Where the lead leaves a servo's housing, something soft has to seal the opening and spare the wires a sharp bend.
- Lead: three ⌀1.4 mm wires side by side, 4.2 × 1.4 mm overall.
- Opening: a notch 6 mm wide and 3 mm high in a 1.2 mm plastic wall, open at the top and centred on the lead. The flat face of an aluminium case closes it.
- Inside, free room reaches 4.7 mm to each side of the lead's axis, 2.3 mm above it, 2.8 mm below it and 5.6 mm in from the wall's outer face. The case wall above the notch is 1 mm thick.
- The wires are threaded through by hand; then the piece is set in the notch and the case closes on it.
- It must not pull out or push in. Another part takes the lead's pull.
- Dust, garden use, 0 to 40 °C; 20,000 a year.

I mould this in TPE, which is soft enough to seal under light squeeze and runs in an ordinary injection mould. A slide forms the slot for the lead.

Two flanges hold it in the wall with 0.05 of play between them. The outer one is 6.8 × 4 and laps 0.5 over the case, which hides the joint. The inner one is 9 wide, 3 more than the notch, so a tug can't easily draw it out.

The part in the notch is 3.4 high for a 3.0 opening. Closing the case squeezes it by 0.4, and that makes the seal. The slot is 4.0 × 1.2, 0.2 smaller than the lead each way, so it grips the wires yet they can still be threaded.

Outside, a sleeve runs on for 4.2 mm and tapers to 5.4 × 2.6. It gets softer toward its tip and spreads the bend.

The part in CadQuery (millimetres):

```python
"""Grommet. Along x, with the outer face of the bottom cover's wall at x = 0."""

import cadquery as cq

CASE_Z = 5.4
WALL = 1.2
LEAD_Z, WIRE_D = 3.9, 1.4
FLANGE_W, FLANGE_H, FLANGE_T = 6.8, 4, 1
ANCHOR_W, ANCHOR_H, ANCHOR_T = 9, 4.4, 1.5  # the grommet's inner flange
SLEEVE_W, SLEEVE_TIP_W, SLEEVE_TIP_H, SLEEVE_L = 6, 5.4, 2.6, 4.2
SLEEVE_H = 2 * (CASE_Z - LEAD_Z)
SLEEVE_SQUEEZE, LEAD_GRIP = 0.4, 0.2  # the case squeezes the grommet, and the grommet the lead


def rounded_rect(width, height):
    return cq.Sketch().rect(width, height).vertices().fillet(0.3).reset()


lead_slot = (
    cq.Workplane("YZ")
    .slot2D(3 * WIRE_D - LEAD_GRIP, WIRE_D - LEAD_GRIP)
    .extrude(2 * SLEEVE_L, both=True)
)

flange = cq.Workplane("YZ").placeSketch(rounded_rect(FLANGE_W, FLANGE_H)).extrude(-FLANGE_T)
anchor = (
    cq.Workplane("YZ", origin=(WALL + 0.05, 0, (FLANGE_H - ANCHOR_H) / 2))
    .placeSketch(rounded_rect(ANCHOR_W, ANCHOR_H))
    .extrude(ANCHOR_T)
)
neck = cq.Workplane("YZ").rect(SLEEVE_W, SLEEVE_H + SLEEVE_SQUEEZE).extrude(WALL + 0.05)
sleeve = (
    cq.Workplane("YZ", origin=(-FLANGE_T, 0, 0))
    .placeSketch(
        rounded_rect(SLEEVE_W, SLEEVE_H),
        rounded_rect(SLEEVE_TIP_W, SLEEVE_TIP_H).moved(cq.Location((0, 0, -SLEEVE_L))),
    )
    .loft()
)

grommet = flange.union(neck).union(anchor).union(sleeve).cut(lead_slot)

result = grommet
```
